Datum: end face of the roller's core, positive into the core.
- The piece closes the idle end of a vacuum cleaner's floor roller and carries the stub shaft on which that end turns.
- Core: an ABS tube, 22 mm outside; bore 18.0 mm for the first 3 mm, then narrowing slowly.
- Shaft: steel, 3 mm, from −14 to +6, on the axis.
- A fixed bearing cap runs on the shaft; its 6.6 mm nose ends at −2.0.
- Housing: end wall at −3.2, radius 21 mm.
- The shaft takes 4 N sideways, about 9 mm outside the core, at 1,300 rpm.
- Hair winds on the roller and creeps toward the shaft.
- It must never come loose in use; 50,000 a year.

It is ABS like the core, so the two can be welded and nothing can unscrew at 1,300 rpm. A 17.94 mm spigot, 3 mm long with a bevelled tip, centres it in the core's bore. The spigot is hollow, with a 1.8 mm wall, to avoid sink marks.

The shaft is pressed into a 2.98 mm blind hole. It is gripped over 7.8 mm: through the flange and 6 mm into a central boss, about 6.8 mm across. The 4 N load, 9 mm out, makes only 36 N·mm, which that length carries easily. The hole's closed end sets the shaft's depth.

The flange is 28 mm across and 1.8 mm thick. It stands 3 mm above the core as a fence against hair, and its face runs 0.2 mm from the cap's nose, so little can wind onto the shaft between them. All diameters step down from the flange, so the mould opens along the axis without slides.

CAD program (CadQuery, mm):

```python
"""Roller plug."""

import cadquery as cq

ROD_TIGHT = 2.98
CORE_BORE = 18.0

r = CORE_BORE / 2 - 0.03

plug = (
    cq.Workplane("XZ")
    .polyline([
        (0, -1.8), (14, -1.8), (14, 0), (r, 0), (r, 2.6), (r - 0.3, 3),
        (r - 1.8, 3), (r - 1.8, 0), (3.4, 0), (3.3, 8), (0, 8),
    ])
    .close()
    .revolve(360, (0, 0, 0), (0, 1, 0))
)

rod_hole = cq.Workplane("XY").workplane(offset=-2).circle(ROD_TIGHT / 2).extrude(8)

result = plug.cut(rod_hole)
```
